- Job: rigid skin of one tail link of a robot arowana, flooded inside; it must look scaled and hide both its seams.
- Datum: its joint's upright axis; x aft, z up.
- Body: half width 44, z = -96 to 91 at x = 20; 36, -90 to 86 at x = 85.
- Shell ahead: lip ends at x = -5, slanting forward 0.22 mm per mm of width; swing ±35°.
- Shell behind: nose of 37 mm radius about x = 76, ±35°.
- Carriers: two tabs, rear faces at x = -11, with M3 threads at y = ±11.5, z = 57 and -47.5.
- Two 4.2 mm cables swing at z = -58 and -63.5.
- A soft skirt's barbed foot, 1.5 thick and 4 long, snaps into the front rim at x = -18.5; the skirt carries the nose on forward, and stays under the lip ahead at full swing.
- Anal fin's key: 12 × 7 × 5 mm, at x = 45 in the belly; it enters upward, leaning 13° forward. Barbs of 0.7 mm hold it, and a steel tang, 8 mm long and 0.61 thick, stands 1.5 mm out of its tip.
- It goes on from behind over the finished skeleton.
- Load: 2 N m about the axis.
- 100 a year.

A sculpted skin with a ball nose, inner webs and undercut grooves, 100 times a year, suits resin printing. It is printed standing on its ball, then sealed and painted.

The nose has a radius of 46.5 mm about the axis, so it turns under the lip ahead without changing the gap. On the outside of a bend its rim comes out from under that lip after about 5°; from there on the skirt hides the seam. The wall is 2.2 mm; scale lines 0.6 mm deep leave 1.6 mm. The front rim thickens to 4 mm to hold the skirt's groove.

Two 4.5 mm webs lie behind the tabs and take four screws from the open rear. At 23 mm spacing, 2 N m puts about 43 N on each.

The lower web has a 13.4 mm slot, through which the cables pass as the shell slides on. Below it a window 37.4 mm wide lets them swing, with rounded edges against chafing.

A thickened pad holds the anal fin's socket. A 3 mm hole in the crown lets air out, and the rear lip's edges are rounded at 0.9 mm.

CAD program (CadQuery, mm):

```python
"""Second tail shell. Here x runs from the fish's snout: the joint's axis, the brief's datum, lies at x = 400."""

import math
import cadquery as cq

SIDES = (-1, 1)
SKIN = [(0, 3, 36, 43), (5, 11, 24, 47), (15, 18, 4, 51), (30, 26, -18, 55), (50, 34, -39, 60), (75, 42, -57, 65), (105, 48, -69, 70),
        (150, 52, -79, 76), (200, 54, -87, 83), (260, 54, -94, 89), (310, 53, -97, 91), (355, 50, -98, 92), (420, 44, -96, 91),
        (485, 36, -90, 86), (520, 31, -82, 78), (548, 27, -70, 68), (575, 21, -52, 54), (595, 15, -39, 41), (612, 9, -32, 35)]
FULLNESS = 2.2  # of the sections; 2 would be an ellipse
SHELL_WALL = 2.2
SCALE_FIRST, SCALE_PITCH, SCALE_ROWS, SCALE_BULGE = 176, 26, 7, 13
SCALE_CUT = (1.6, 0.6)
VENT_D = 3
LEAD_IN = 0.3  # chamfer where a part is pushed in
JOINTS = [(336, 35, 50, 16.5, 0.18), (400, 35, 46.5, 18.5, 0.22), (476, 35, 37, 11.5, 0.2), (540, 30, 26.5, 3.5, 0.08)]
AXES, RIMS = [j[0] for j in JOINTS], [j[0] - j[3] for j in JOINTS]
LIP_AHEAD, LIP_STEP, LIP_R = 5, 3.2, 0.9
TAIL_RINGS = (596, 604, 612)
SHELL_VENTS = [None, 12, 3, 4.5]  # from each axis; the first shell rises to its rear edge
SKIRT_FLARES = [60, 43, 40, 31]  # from that angle ahead of the beam the skirt runs straight on, so that it meets the servo's case at a slant
FOOT_IN, FOOT_L, FOOT_BARB, FOOT_PLAY = (1.5, 3), 4, 0.45, 0.05  # the skirt's foot lies that far inside the ball, in a groove of the rim
COLLAR_IN, COLLAR_L = 4, 5.5  # the rim is that thick back to the webs; on the last shell, for that length
PAD_BOTTOM = -28
PAD_TOP = 37.5
ARM_T = 3.04
TAB_X = -14
TAB_EDGE = 4
UPPER_TABS, LOWER_TABS = [(11.5, 28.5), (11.5, 19.5), (11.5, 10.5)], [(21, 10.5), (11.5, 19.5), (11.5, 10.5)]  # screws from the middle and from the pad, by link
WEB_X, WEB_T, WEB_EDGE, WEB_R, CABLE_ROOM, CABLE_FOOT = TAB_X + ARM_T, 4.5, 4.8, 1.25, 24, -72  # the leads swing under the tabs, in windows with round edges
FIN_ROOT_T = 5
KEY_BARB = 0.7
KEY_PLAY = 0.1
TANG_BARE = 1.5
TANG_SLOT = 1.1
END_KEY_X, END_KEY, END_TANG_L, END_PAD = 445, (12, 7), 8, (17, 6, 10)  # barbed key of the anal fin's end; length and depth; the shell's pad
TANG_X, TANG_L = 504, 36


def along(rows, x):
    """The sizes at x, on smooth curves through the rows that never overshoot them."""
    k = min(max(sum(r[0] <= x for r in rows) - 1, 0), len(rows) - 2)
    rate = lambda i, c: (rows[i + 1][c] - rows[i][c]) / (rows[i + 1][0] - rows[i][0])

    def slope(i, c):
        p, q = rate(max(i - 1, 0), c), rate(min(i, len(rows) - 2), c)
        return 2 * p * q / (p + q) if p * q > 0 else 0

    h = rows[k + 1][0] - rows[k][0]
    t = (x - rows[k][0]) / h
    return tuple((1 + 2 * t) * (1 - t) ** 2 * rows[k][c] + t * (1 - t) ** 2 * h * slope(k, c) + t * t * (3 - 2 * t) * rows[k + 1][c]
                 + t * t * (t - 1) * h * slope(k + 1, c) for c in (1, 2, 3))


def skin(x):
    return along(SKIN, x)


def inside(size, wall):
    """The sizes of the room within a wall."""
    def room(x):
        slopes = [b - a for a, b in zip(size(x - 0.5), size(x + 0.5))]
        return tuple(v + way * wall * math.hypot(1, s) for v, way, s in zip(size(x), (-1, 1, -1), slopes))
    return room


def spot(size, x, turn, side=-1):
    """A point of the section at x: turn is 0 on the back and 180 on the belly."""
    w, low, high = size(x)
    s, c = math.sin(math.radians(turn)), math.cos(math.radians(turn))
    r = (abs(s) ** FULLNESS + abs(c) ** FULLNESS) ** (-1 / FULLNESS)
    return cq.Vector(x, side * w * r * s, (low + high) / 2 + (high - low) / 2 * r * c)


def outward(size, x, turn, side=-1):
    across = spot(size, x, turn + 0.5, side) - spot(size, x, turn - 0.5, side)
    lengthwise = spot(size, x + 0.3, turn, side) - spot(size, x - 0.3, turn, side)
    return across.cross(lengthwise).normalized() * -side


def section(size, x):
    step = size(x)[0] * math.pi / 12
    return cq.Wire.assembleEdges([
        cq.Edge.makeSpline([spot(size, x, 15 * k, s) for k in range(13)],
                           tangents=[cq.Vector(0, s * step, 0), cq.Vector(0, -s * step, 0)],
                           parameters=[float(k) for k in range(13)], scale=False)
        for s in SIDES])


def body(size, x0, x1, step=12, crowd=1):
    """The solid from x0 to x1; crowd above 1 sets the sections closer at the front."""
    count = max(round((x1 - x0) / step), 3)
    return cq.Solid.makeLoft([section(size, x0 + (x1 - x0) * (k / count) ** crowd) for k in range(count + 1)])


def chisel(size, path, cut, side):
    """The tool for a line in the skin along path, a list of (x, turn)."""
    width, depth = cut
    points, rings = [spot(size, x, turn, side) for x, turn in path], []
    for k, (x, turn) in enumerate(path):
        out = outward(size, x, turn, side)
        aft = (points[min(k + 1, len(path) - 1)] - points[max(k - 1, 0)]).cross(out).normalized() * side
        corners = [points[k] - out * depth, *(points[k] + out * (depth / 2) + aft * (s * 0.75 * width) for s in SIDES)]
        rings.append(cq.Wire.makePolygon(corners, close=True))
    return cq.Solid.makeLoft(rings)


def round_girth(x, share):
    """The turn at that share of the way from the back to the belly."""
    points = [spot(skin, x, 5 * k) for k in range(37)]
    run = [0]
    for a, b in zip(points, points[1:]):
        run.append(run[-1] + (b - a).Length)
    s = abs(share) * run[-1]
    k = min(sum(r <= s for r in run) - 1, 35)
    return math.copysign(5 * (k + (s - run[k]) / (run[k + 1] - run[k])), share)


def scale_edges():
    """The rear edge of each scale of one flank, as (x, turn); every other row stands half a pitch further aft."""
    edges = []
    for row in range(SCALE_ROWS):
        for tip in range(SCALE_FIRST - SCALE_PITCH * 3 // 2 + row % 2 * SCALE_PITCH // 2, TAIL_RINGS[0] + SCALE_PITCH, SCALE_PITCH):
            reach = 0.9 if tip < AXES[2] else 0.85  # short of the scales ahead
            arc = [(tip - SCALE_BULGE * u * u, (row + u) / SCALE_ROWS) for u in (reach * k / 12 for k in range(-12, 13))]
            edges.append((row, [(x, round_girth(min(x, TAIL_RINGS[0]), share)) for x, share in arc]))
    return edges


def scales(size, within):
    """Tools for the scales' edges, as far as they lie where within(x, turn) holds."""
    tools = []
    for row, edge in scale_edges():
        runs = [[]]
        for x, turn in edge:
            if within(x, turn):
                runs[-1].append((x, turn))
            elif runs[-1]:
                runs.append([])
        for run in (r for r in runs if len(r) > 4):
            count = max(len(run) // 4, 2)
            path = [run[round(k * (len(run) - 1) / count)] for k in range(count + 1)]
            tools += [chisel(size, path, SCALE_CUT, s) for s in (SIDES if row else (-1,))]
    return tools


def lip(k, y):
    """Where the shell ahead of joint k ends."""
    return AXES[k] - LIP_AHEAD - JOINTS[k][4] * abs(y)


def behind_lip(k):
    corners = [(lip(k, y), y) for y in (-70, 0, 70)] + [(AXES[k] + 20, 70), (AXES[k] + 20, -70)]
    return cq.Workplane("XY", origin=(0, 0, -120)).polyline(corners).close().extrude(240)


def round_lip(shell, k):
    """The shell ahead of joint k, with both edges of its lip rounded."""
    on_lip = lambda e: e.Length() > 20 and all(abs(p.x - lip(k, p.y)) < 0.01 for p in (e.positionAt(t) for t in (0.2, 0.5, 0.8)))
    return shell.edges().filter(on_lip).fillet(LIP_R)


def ball_size(k):
    """Sizes of the ball about joint k, and of the flare in which its skirt ends."""
    axis, _, radius, *_ = JOINTS[k]
    _, low, high = skin(axis - LIP_AHEAD)
    mid, half = (low + high) / 2, (high - low) / 2 - LIP_STEP

    def size(x):
        ahead = (axis - x) / radius
        turn = min(math.asin(min(ahead, 1)), math.radians(SKIRT_FLARES[k]))
        share = (1 - ahead * math.sin(turn)) / math.cos(turn)
        return radius * share, mid - half * share, mid + half * share
    return size


def shell_size(k):
    """Sizes of the shell behind joint k: a ball under the lip ahead, a slight waist where that lip sweeps, then the skin."""
    axis, swing, radius, nose, slant = JOINTS[k]
    rows = [(x, *ball_size(k)(x)) for x in (axis - (nose + 3) * n / 4 for n in range(4, -1, -1))]
    _, _, low, high = rows[-1]
    swept = math.radians(swing + 2) - math.atan(slant) - math.asin(LIP_AHEAD / radius)
    waist = axis + radius * math.sin(swept)
    w, waist_low, waist_high = skin(waist)
    rows.append((waist, min(w, radius * math.cos(swept)), max(low - 2.5, waist_low), min(high + 2.5, waist_high)))
    rows += [(x, *skin(x)) for x in range(round(waist) + 18, TAIL_RINGS[-1], 9)]
    return lambda x: along(rows, x)


def rim_size(k, inset):
    """Sizes of the front rim of the shell behind joint k, moved in by inset."""
    w, low, high = ball_size(k)(RIMS[k])
    return w - inset, low + inset, high - inset


def rim_plug(k, *steps):
    """A solid through copies of that rim; each step is (distance behind it, inset)."""
    return cq.Solid.makeLoft([section(lambda x: rim_size(k, inset), RIMS[k] + behind) for behind, inset in steps], True)


def skirt_foot(k, play=0):
    """The barbed ring at a skirt's root; with play, its groove."""
    outer, inner, barb_x, end = FOOT_IN[0] - play, FOOT_IN[1] + play, FOOT_L / 2 - play, FOOT_L + 4 * play
    return (
        cq.Workplane(obj=rim_plug(k, (-play, outer), (barb_x, outer)))
        .union(rim_plug(k, (barb_x, outer - FOOT_BARB), (end, outer + LEAD_IN)))
        .cut(rim_plug(k, (-1, inner), (end + 1, inner)))
    )


def across(x):
    """The plane across the fish at x; its sketches are drawn in (y, z)."""
    return cq.Workplane("YZ", origin=(x, 0, 0))


def slab(x, y, z):
    return cq.Workplane().box(x[1] - x[0], y[1] - y[0], z[1] - z[0], centered=False).translate((x[0], y[0], z[0]))


def fin_key(length, depth, play=0, out=4):
    """A barbed root along x that enters toward -y; with play, its socket."""
    neck, barb = FIN_ROOT_T / 2 + play, depth * 0.55 - play
    half = [(out, neck), (-barb, neck), (-barb, neck + KEY_BARB), (-barb - 0.6, neck + KEY_BARB), (-depth - play, neck - KEY_BARB)]
    corners = half + [(y, -z) for y, z in half[::-1]]
    return across(-length / 2 - play).polyline(corners).close().extrude(length + 2 * play)


def key_socket(length, depth, tang_l):
    """Room for a barbed key and for the bare end of its tang."""
    half = tang_l / 2 + KEY_PLAY
    return fin_key(length, depth, KEY_PLAY, 8).union(
        slab((-half, half), (-depth - TANG_BARE - 2 * KEY_PLAY, 0), (-TANG_SLOT / 2, TANG_SLOT / 2)))


def ridge_seat(k):
    """Where the end key of the anal fin enters shell k; y points outward, the same way for all of the fin's tangs."""
    z0, z1 = (shell_size(2)(TANG_X + s * TANG_L / 2)[1] for s in SIDES)
    turn = math.degrees(math.atan2(z1 - z0, TANG_L)) + 180
    return cq.Location(cq.Plane.named("XZ")) * cq.Location((END_KEY_X, shell_size(k)(END_KEY_X)[1], 0), (0, 0, 1), turn)


def arm_sizes(upper):
    """The height of the servo case's pad that an arm lies on, and the way from there to its tab."""
    return (PAD_TOP, 1) if upper else (PAD_BOTTOM, -1)


def tab_y(k, upper):
    """How far the screws in a tab of link k stand from the middle."""
    return (UPPER_TABS if upper else LOWER_TABS)[k][0]


def tab_z(k, upper, out=0):
    """The height of the screws in a tab of link k, moved away from the pad by out."""
    z, way = arm_sizes(upper)
    return z + way * ((UPPER_TABS if upper else LOWER_TABS)[k][1] + out)


def lower_web(k):
    """The leads pass its slot as the shell slides on, and swing in its window."""
    top, roof, slot = tab_z(k, False, -TAB_EDGE), tab_z(k, False, TAB_EDGE + 1), 2 * (tab_y(k, False) - WEB_EDGE)
    x = AXES[k] + WEB_X
    window = (
        across(x)
        .center(0, (roof + CABLE_FOOT) / 2)
        .rect(slot + CABLE_ROOM, roof - CABLE_FOOT)
        .extrude(WEB_T)
        .edges("|X")
        .fillet(7)
    )
    corners = cq.selectors.BoxSelector((x, -slot / 2 - 0.1, roof - 0.1), (x + WEB_T, slot / 2 + 0.1, roof + 0.1))
    openings = cq.selectors.BoxSelector((x - 1, -55, CABLE_FOOT - 1), (x + WEB_T + 1, 55, top - 0.1))
    return (
        slab((x, x + WEB_T), (-60, 60), (top - 80, top))
        .cut(window)
        .cut(slab((x, x + WEB_T), (-slot / 2, slot / 2), (roof, top)))
        .edges(corners)
        .fillet(2)
        .faces("|X")
        .edges(openings)
        .fillet(WEB_R)
    )


k = 1

axis, rim, web_x = AXES[k], RIMS[k], AXES[k] + WEB_X
size = shell_size(k)
end, collar = AXES[k + 1], web_x + WEB_T
pad_l, pad_depth, pad_w = END_PAD
key = ridge_seat(k)
key_at = cq.Vector(*key.toTuple()[0])

key_pad = slab((-pad_l / 2, pad_l / 2), (-pad_depth, 6), (-pad_w / 2, pad_w / 2)).val().moved(key)
upper_web = slab((web_x, web_x + WEB_T), (-60, 60), (tab_z(k, True, -TAB_EDGE), 110))
screws = (
    across(web_x - 1)
    .pushPoints([(s * tab_y(k, upper), tab_z(k, upper)) for upper in (True, False) for s in SIDES])
    .circle(3.4 / 2)
    .extrude(WEB_T + 2)
)
vent = cq.Workplane("XY", origin=(axis + SHELL_VENTS[k], 0, 60)).circle(VENT_D / 2).extrude(40)

room = (
    cq.Workplane(obj=body(inside(size, SHELL_WALL), collar, end + 1, 4, 1.3))
    .union(rim_plug(k, (-1, COLLAR_IN), (collar - rim + 0.5, COLLAR_IN)))
    .cut(key_pad)
    .cut(upper_web)
    .cut(lower_web(k))
)


def free(x, turn):
    """Whether the skin there is clear of the lips, the rim and the fin."""
    if not rim < x < end:
        return False
    p = spot(size, x, turn)
    under_fin = abs(p.y) < 7 and (p - key_at).Length < pad_l
    return max(lip(k, p.y) + 4, rim + COLLAR_L) < p.x < lip(k + 1, p.y) - 4 and not under_fin


shell = (
    cq.Workplane(obj=body(size, rim, end, 4, 1.3))
    .cut(behind_lip(k + 1))
    .cut(room)
    .cut(key_socket(*END_KEY, END_TANG_L).val().moved(key))
    .cut(skirt_foot(k, FOOT_PLAY))
    .cut(screws)
    .cut(vent)
    .cut(cq.Workplane().newObject(scales(size, free)))
)

result = round_lip(shell, k + 1)
```
